- Carries the motor of a small vertical lift above its moving bar, and two position sensors.
- Datum: the lift screw's axis; x right, y front, in mm.
- It stands on two pillars at x ±32, 11.1 across, each with a spigot of 8 × 2.5 and an M4 thread.
- The motor sits on top: 22 mm pilot, four M3 on a 31 mm square, threads 4.5 deep.
- Guide sleeves 18.5 across, at x ±112, rise past this part's level.
- One sensor hangs underneath, with M3 screws at (133.5, ±10). The other faces forward at y 22.2, with M3 screws at x 114.5 and 134.5.
- The motor can pull or push with 230 N when it stalls.
- Indoor use, under a lid. 200 pieces a year.

Between the pillars 230 N bends the bridge with 230 × 64 / 4 = 3.7 N m. The weakest place is the motor's pilot hole, where 22.35 mm of a 44.45 mm bar remain. At 6.35 mm thickness the stress is 3,680 / 150 = 25 MPa, so this stock bar in 6061-T6 is enough, and an M3 × 10 screw still fits the motor's thread.

The bar is sawn to 182 mm and keeps its stock edges. On the left it ends at x -42, just past the pillar, so the left sleeve rises beside it. On the right it runs on to x 140 to hold both sensors, and a 22 mm hole lets the right sleeve through.

Pillar seats and pilot are bored in one set-up, which puts the motor's screw midway between the pillars. The seats are 3 mm deep, so the pillars' shoulders carry the bridge. The forward sensor's threads are tapped into the front edge.

The part in build123d (millimetres):

```python
"""Bridge. Carries the motor, one sensor underneath and, on its front edge, the depth sensor.

The lift screw's axis stands at x = 0, y = 68; the underside lies on z = 0.
"""

from build123d import *

lead_in = 0.5
clear = {3: 3.4, 4: 4.5, 5: 5.5}
pitch = {3: 0.5, 4: 0.7, 5: 0.8}
sensor_thread = 7
motor_holes = 31
motor_pilot = 22
pilot_bore = motor_pilot + 0.1
sensor_holes = 20
post_x = 112
post_y = 68
sleeve_hole = 22
pillar_x = 32
pillar_seat = (8, 3)
bridge_x0, bridge_x1, bridge_w, bridge_t = -42, 140, 44.45, 6.35
lift_sensor_x = 133.5
depth_sensor_x = 124.5


def pair(x, y=0):
    return [(-x, y), (x, y)]


def blind_tapped(d, depth):
    """A thread, and the tap drill's hole three pitches deeper, at the current locations."""
    Hole(d / 2, depth)
    Hole((d - pitch[d]) / 2, depth + 3 * pitch[d])


def seat(d, depth=None):
    """A bore with its lead-in, at the current locations."""
    CounterSinkHole(d / 2, d / 2 + lead_in, depth, 90)


lift_sensor_screws = [(lift_sensor_x, post_y + side * sensor_holes / 2) for side in (-1, 1)]
posts, pillars = pair(post_x, post_y), pair(pillar_x, post_y)
bridge_front = post_y + bridge_w / 2

with BuildPart() as bridge:
    with Locations((bridge_x0, post_y)):
        Box(bridge_x1 - bridge_x0, bridge_w, bridge_t, align=(Align.MIN, Align.CENTER, Align.MIN))
    with Locations(*pillars), Locations(Rot(180, 0, 0)):
        seat(*pillar_seat)
        Hole(clear[4] / 2)
    with Locations(posts[1]):
        Hole(sleeve_hole / 2)
    with Locations((0, post_y)):
        Hole(pilot_bore / 2)
        with GridLocations(motor_holes, motor_holes, 2, 2):
            Hole(clear[3] / 2)
    with Locations(*lift_sensor_screws):
        Hole(1.5)
    with Locations(Location((depth_sensor_x, bridge_front, bridge_t / 2), (-90, 0, 0))), GridLocations(sensor_holes, 0, 2, 1):
        blind_tapped(3, sensor_thread)

result = bridge.part
```
